This lid closes the battery opening in the roof of a small unmanned aircraft. Sizes are from the body's centre line (x), the rotor centre (y, aft positive) and the body's joint (z).

- Lies flush in a recess 153.3 wide, from y = -124.6 to 121.4, corner radius 16.7.
- Roof along the centre line: z = 69 at y = -125, 78 at -75, 82 at -15, 83 at 50, 82 at 115; crown radius 480 across.
- The recess floor is 4.55 below the roof. A sponge seal on it, 3 high when free, should be squeezed by a quarter.
- Hinge axis at y = 140, z = 71. The hinge's flat top is at z = 73, with 2.9 tapping screws at x = ±20, y = 84 and 104.
- Two latch bodies, 10.7 wide, sit square to the roof on the front edge, sunk 0.6 into it. They are alike, not mirrored: from its line at x = ±46 each reaches 3.2 toward -x and 7.5 toward +x, and it ends 13 behind the edge. Its two M2 screws are 9.6 behind the edge, at -0.4 and +4.7 from that line.
- 50 N push when open; rain and sun.
- 500 a year.

The lid follows a roof curved both ways and needs bosses underneath, so at 500 a year I mould it in glass-filled nylon. The wall is 2.3 mm: 4.55 less 2.3 leaves 2.25 for the 3 mm seal, which is the quarter squeeze.

The hinge axis lies behind and below the rear edge, so that edge moves back 11 mm for every 20 it rises. Over one wall thickness that is 1.3 mm, so I end the lid at y = 120 and leave 1.4 there. The sides need only about 0.65.

Four ribs, 1.45 thick, run from y = -80 to 108 and reach down to the hinge's plane at z = 73. They carry the push on the open lid into the hinge. The outer two run through the four screw bosses.

The latches get flat seats 2.8 thick. Their holes follow the sloping roof and not the mould's draw, so they are drilled afterwards in a jig. The seats' flat faces follow the roof too, but their sides follow the draw, with 1° of draft. Square to the roof, the sides would stand about 13° off the draw and catch in the mould: by about 0.2 mm on the pads underneath and 0.1 mm in the recesses above.

CAD program (FreeCAD, mm):

```python
"""Hatch."""

import math
import FreeCAD as App
import Part
from FreeCAD import Vector

CLEAR = {2: 2.4, 2.2: 2.3, 2.5: 2.9, 2.9: 3.2, 3: 3.4, 4: 4.5, 5: 5.3}  # clearance holes
PILOT = {2.2: 1.7, 2.9: 2.3}  # holes for tapping screws
ROOF_LINE = ((-260, 27), (-215, 42.5), (-170, 56.5), (-125, 69), (-75, 78), (-15, 82), (50, 83), (115, 82), (165, 75.5), (215, 60))
ROOF_CROWN_R = 480
BOSS_D = 6.4
HATCH_WIDTH, HATCH_FRONT, HATCH_REAR, HATCH_CORNER_R, HATCH_WALL = 152, -124, 120, 16, 2.3
HATCH_RIB_XS = (-20, -7, 7, 20)
HATCH_RIB_YS = (-80, 108)
HINGE_Y = 140
HINGE_Z = 71
LEAF_TOP = 2
LEAF_SCREWS = tuple((x, y) for x in (-20, 20) for y in (-56, -36))  # from the hinge
LATCH_X, LATCH_SINK, LATCH_PAD = 46, 0.6, 2.8
LATCH_LEFT = -3.2
LATCH_RIGHT = 7.5
LATCH_REAR = 13
LATCH_SCREWS = ((-0.4, 9.6), (4.7, 9.6))


def tan(degrees):
    return math.tan(math.radians(degrees))


def pos(x, y, z=0):
    return App.Placement(Vector(x, y, z), App.Rotation())


def rods(points, d, z0, z1, draft=0):
    """Upright cylinders from z0 to z1 at the points; with draft they narrow toward z1."""
    height = abs(z1 - z0)
    way = Vector(0, 0, math.copysign(1, z1 - z0))
    return [Part.makeCone(d / 2, d / 2 - tan(draft) * height, height, Vector(x, y, z0), way) for x, y in points]


def drilled(d, depth):
    """A blind hole from z = 0 downward that ends in the drill's point."""
    end = Vector(0, 0, -depth)
    point = Part.makeCone(d / 2, 0, d / 2 * tan(31), end, Vector(0, 0, -1))
    return Part.makeCylinder(d / 2, depth + 1, end).fuse(point)


def rounded(width, length, radius, at=(0, 0), z=0):
    """The outline of a rectangle with round corners."""
    dx, dy = width / 2 - radius, length / 2 - radius
    arcs = [Part.makeCircle(radius, Vector(at[0] + sx * dx, at[1] + sy * dy, z), Vector(0, 0, 1), angle, angle + 90)
            for sx, sy, angle in ((1, 1, 0), (-1, 1, 90), (-1, -1, 180), (1, -1, 270))]
    edges = []
    for a, b in zip(arcs, arcs[1:] + arcs[:1]):
        edges += [a, Part.makeLine(a.valueAt(a.LastParameter), b.valueAt(b.FirstParameter))]
    return Part.Wire(edges)


def even(rows, count):
    """Rows at even steps of their first size, on curves through the given ones that never overshoot."""
    rates = [[(v - u) / (b[0] - a[0]) for u, v in zip(a, b)] for a, b in zip(rows, rows[1:])]
    slopes = [rates[0], *([2 * p * q / (p + q) if p * q > 0 else 0 for p, q in zip(a, b)] for a, b in zip(rates, rates[1:])), rates[-1]]
    out = []
    for i in range(count):
        x = rows[0][0] + (rows[-1][0] - rows[0][0]) * i / (count - 1)
        k = max(j for j in range(len(rows) - 1) if rows[j][0] <= x)
        h = rows[k + 1][0] - rows[k][0]
        t = (x - rows[k][0]) / h
        out.append([(1 + 2 * t) * (1 - t) ** 2 * a + t * (1 - t) ** 2 * h * p + t * t * (3 - 2 * t) * b + t * t * (t - 1) * h * q
                    for a, b, p, q in zip(rows[k], rows[k + 1], slopes[k], slopes[k + 1])])
    return out


def roof(drop=0):
    """All that lies under the crowned roof, lowered by drop."""
    half = 130
    sag = ROOF_CROWN_R - math.sqrt(ROOF_CROWN_R ** 2 - half ** 2)
    sections = []
    for y, z in even(ROOF_LINE, 14):
        z -= drop
        left, right = Vector(-half, y, z - sag), Vector(half, y, z - sag)
        crown = Part.Arc(left, Vector(0, y, z), right).toShape()
        rest = Part.makePolygon([right, Vector(half, y, z - 160), Vector(-half, y, z - 160), left])
        sections.append(Part.Wire([crown] + rest.Edges))
    return Part.makeLoft(sections, True, False, False, 8)


def on_roof(x, y, sink=0):
    """A place on the roof, with z along its normal."""
    body = roof()
    inside = Part.makeLine(Vector(x, y, 0), Vector(x, y, 200)).common(body)
    point = max((v.Point for v in inside.Vertexes), key=lambda p: p.z)
    face = min(body.Faces, key=lambda f: f.distToShape(Part.Vertex(point))[0])
    normal = face.normalAt(*face.Surface.parameter(point))
    x_dir = Vector(0, 1, 0).cross(normal)
    return App.Placement(point - normal * sink, App.Rotation(x_dir, normal.cross(x_dir), normal, "ZXY"))


def hatch_outline(z):
    """The hatch from above."""
    return rounded(HATCH_WIDTH, HATCH_REAR - HATCH_FRONT, HATCH_CORNER_R, (0, (HATCH_FRONT + HATCH_REAR) / 2), z)


LATCHES = [on_roof(x, HATCH_FRONT, LATCH_SINK) for x in (-LATCH_X, LATCH_X)]
HATCH_HOLES = [(latch * pos(x, y), CLEAR[2], 4) for latch in LATCHES for x, y in LATCH_SCREWS]


def jig_holes(holes):
    return [drilled(d, depth).transformed(place.toMatrix()) for place, d, depth in holes]


def bosses(points, root, top, floor, screw=2.9):
    """Screw bosses that stand from root to top, and their cored holes, which end at floor."""
    way = math.copysign(1, top - root)
    return (rods(points, BOSS_D + 2 * tan(0.7) * abs(top - root), root, top, 0.7),
            rods(points, PILOT[screw] + 0.05, top + way, floor, 0.5))


def rib(width, length, radius, at, z0, z1, draft):
    """A rounded bar from z0 to z1 that narrows toward z1."""
    inset = abs(z1 - z0) * tan(draft)
    return Part.makeLoft([rounded(width, length, radius, at, z0),
                          rounded(width - 2 * inset, length - 2 * inset, radius - inset, at, z1)], True, True)


def along_draw(latch, width, length, radius, at, z, height):
    """A block on a flat face parallel to a latch's seat; its sides rise along the mould's draw and widen upward with 1 degree of draft."""
    grow = height * tan(1)
    low = rounded(width, length, radius, at, z).transformed(latch.toMatrix())
    high = rounded(width + 2 * grow, length + 2 * grow, radius + grow, at, z).transformed((pos(0, 0, height) * latch).toMatrix())
    return Part.makeLoft([low, high], True, True)


as_moulded = False

part = Part.Face(hatch_outline(20)).extrude(Vector(0, 0, 90)).common(roof()).cut(roof(HATCH_WALL))

front, rear = HATCH_RIB_YS
under_roof = roof(1)
for x in HATCH_RIB_XS:
    bar = rib(1.45, rear - front, 0.5, (x, (front + rear) / 2), HINGE_Z + 12, HINGE_Z + LEAF_TOP, 0.55)
    part = part.fuse(bar.common(under_roof))

for latch in LATCHES:
    middle, width = (LATCH_LEFT + LATCH_RIGHT) / 2, LATCH_RIGHT - LATCH_LEFT
    part = part.fuse(along_draw(latch, width + 1, 6, 2, (middle, LATCH_SCREWS[0][1]), -LATCH_PAD, LATCH_PAD - 1))
    part = part.cut(along_draw(latch, width + 0.6, 20, 0.5, (middle, LATCH_REAR - 9.7), 0, 3))

studs, holes = bosses([(x, HINGE_Y + y) for x, y in LEAF_SCREWS], HINGE_Z + 10, HINGE_Z + LEAF_TOP, HINGE_Z + 9.6)
part = part.fuse(studs).cut(holes)
if not as_moulded:
    part = part.cut(jig_holes(HATCH_HOLES))

result = part.removeSplitter()
Part.show(result)
```
